This plate carries everything on a 54 g indoor hovercraft and closes its air cushion from above. Positions are in mm from midway between the lift fans, y toward the bow. Two ducts, 33.5 across with 38 mm lips above, stand at (±20, 0); their stops and barbs leave a 1.15 mm gap for the plate, and a rib 0.9 wide and 0.7 proud faces the bow. M2 screws pass at (±13, 48), (0, −12.6), (0, −22.5), (±18.4, −31) and (±21.5, −50). Lengthwise tongues with round ends, 4 x 2 and 1 deep, enter at (0, −17.8), (0, −28.3), (±21.5, −43.7) and (±21.5, −58.7). Plugs pass through at (0, 37.5), 6 x 2.9; at (±13, −43.7), 5.3 over corners; and at (0, −52.5), 5.9 x 4.5. A USB socket under the plate has its mouth, 8 wide, at (−2.8, −49.2); it faces aft and needs the plate open there. A light bar 38.4 long sits upright at the stern. The craft may be 90 wide and 150 long. Yearly need: 1,000.

The plate must be stiff, airtight and thin enough for the ducts' 1.15 mm gap. I take 1 mm FR4, routed in one setting. It weighs about 13 g: 71 cm² x 0.1 cm x 1.85 g/cm³.

The duct holes are 33.4 mm, 0.1 mm tight on the ducts, and a 1.6 mm notch in each takes the rib and stops the duct turning. The lips reach 39 mm from the centre line, so the deck is 80 mm wide. The bow is a 40 mm arc, slightly flattened at the stem, so that it glances off what it hits. The sides taper to 64 mm at the stern, where a recess 41 mm wide and 3.5 mm deep takes the light bar.

Screw holes are 2.2 mm. The tongue slots have 0.2 mm of play, so the tongues line the holders up and the screws only clamp. The lead openings let the plugs through: an 8 x 5 slot forward, two 5.6 mm holes, and a 14 x 7 slot at the stern, which also opens the plate at the USB socket's mouth. Some air leaks round the leads there.

The model, in CadQuery:

```python
"""Deck."""

import cadquery as cq

SIDES = (-1, 1)  # port, starboard
HULL_H = 16
DECK_T = 1
HALF_BEAM = 40
BOW_Y = 22  # centre of the bow's arc
STEM_Y = 61
SHOULDER_Y = -29
STERN_Y = -67
HALF_STERN = 32
SHOULDER_R = 20
STERN_R = 3.5
RECESS_W = 41
RECESS_Y = -63.5
DECK_CORNER_R = 1
STERN_SLOT = (14, 7)
STERN_SLOT_Y = -52.5
CAMERA_SLOT = (8, 5)
CAMERA_SLOT_Y = 37.5
WIRE_HOLE_D = 5.6  # passes a motor's plug, 5.3 over its corners
WIRE_HOLE_X, WIRE_HOLE_Y = 13, -43.7
M2_CLEAR = 2.2
TAB_W, TAB_L = 2, 4  # two tongues line up each printed holder in the deck
TAB_PLAY = 0.2
TAB_FLAT = 0.3
DUCT_BORE_R = 16
DUCT_WALL = 0.75
DUCT_R = DUCT_BORE_R + DUCT_WALL
DUCT_GRIP = 0.1  # the thin ring gives
KEY_HOLE_D = 1.6  # notch in the deck for the duct's rib
LIFT_X = 20
THRUST_X = 21.5
THRUST_Y = -42
BOSS_Y = -8
HOLDER_TAB_PITCH = 15
CRADLE_L = 15
CRADLE_Y = -22.5
CRADLE_TAB_PITCH = 10.5
CAMERA_Y = 48
EAR_X = 13
BOARD_T = 1
BOARD_HOLES = 26
BOARD_Y, BOARD_TURN = -31, 45
SPACER_H = 3
BOARD_Z = HULL_H - SPACER_H - BOARD_T
BOARD_SCREWS = [(u * BOARD_HOLES / 2, v * BOARD_HOLES / 2) for u, v in ((1, 1), (1, -1), (-1, 1))]


def corners_at(body, x, y):
    return body.edges("|Z").filter(lambda e: abs(abs(e.Center().x) - x) < 0.01 and abs(e.Center().y - y) < 0.01)


def plate(corner_r):
    """Round bow, straight sides, tapered quarters and a recessed transom."""
    side = [(HALF_BEAM, BOW_Y), (HALF_BEAM, SHOULDER_Y), (HALF_STERN, STERN_Y), (RECESS_W / 2, STERN_Y), (RECESS_W / 2, RECESS_Y)]
    body = (
        cq.Workplane("XY")
        .polyline(side + [(-x, y) for x, y in reversed(side)])
        .threePointArc((0, BOW_Y + HALF_BEAM), (HALF_BEAM, BOW_Y))
        .close()
        .extrude(DECK_T)
    )
    stem = cq.Workplane("XY").box(HALF_BEAM, HALF_BEAM, DECK_T, centered=(True, False, False))
    body = body.cut(stem.translate((0, STEM_Y, 0)))
    body = corners_at(body, *side[1]).fillet(SHOULDER_R)
    body = corners_at(body, *side[2]).fillet(STERN_R)
    body = corners_at(body, *side[3]).fillet(0.8)
    return corners_at(body, *side[4]).fillet(corner_r)


def on_board(u, v, z=0):
    """A point of the control board, in the craft."""
    return (BOARD_AT * cq.Location((u, v, z))).toTuple()[0]


BOARD_AT = cq.Location((0, BOARD_Y, BOARD_Z), (0, 0, BOARD_TURN))
TAB_Y = TAB_L / 2 - TAB_FLAT  # the first tongue's middle, from the face that its holder is printed on
BOARD_BOLTS = [on_board(u, v)[:2] for u, v in BOARD_SCREWS]
HOLDER_BOLTS = [(s * THRUST_X, THRUST_Y + BOSS_Y) for s in SIDES]
MOUNT_BOLTS = [(s * EAR_X, CAMERA_Y) for s in SIDES]
CRADLE_BOLT = (0, CRADLE_Y)
DECK_BOLTS = [*BOARD_BOLTS, CRADLE_BOLT, *HOLDER_BOLTS, *MOUNT_BOLTS]
DECK_TABS = [*[(s * THRUST_X, THRUST_Y - TAB_Y - k * HOLDER_TAB_PITCH) for s in SIDES for k in (0, 1)], *[(0, CRADLE_Y - CRADLE_L / 2 + TAB_Y + k * CRADLE_TAB_PITCH) for k in (0, 1)]]
DECK_KEYS = [(s * LIFT_X, DUCT_R + 0.15) for s in SIDES]
LIFT_HOLE_R = DUCT_R - DUCT_GRIP / 2

openings = (
    cq.Workplane("XY")
    .pushPoints([(s * LIFT_X, 0) for s in SIDES])
    .circle(LIFT_HOLE_R)
    .extrude(DECK_T)
    .pushPoints(DECK_KEYS)
    .circle(KEY_HOLE_D / 2)
    .extrude(DECK_T)
    .pushPoints([(s * WIRE_HOLE_X, WIRE_HOLE_Y) for s in SIDES])
    .circle(WIRE_HOLE_D / 2)
    .extrude(DECK_T)
    .pushPoints([(0, CAMERA_SLOT_Y)])
    .slot2D(*CAMERA_SLOT)
    .extrude(DECK_T)
    .pushPoints(DECK_TABS)
    .slot2D(TAB_L + TAB_PLAY, TAB_W + TAB_PLAY, 90)
    .extrude(DECK_T)
    .pushPoints(DECK_BOLTS)
    .circle(M2_CLEAR / 2)
    .extrude(DECK_T)
)
stern_slot = (
    cq.Workplane("XY")
    .center(0, STERN_SLOT_Y)
    .rect(*STERN_SLOT)
    .extrude(DECK_T)
    .edges("|Z")
    .fillet(DECK_CORNER_R)
)

result = plate(DECK_CORNER_R).cut(openings).cut(stern_slot)
```
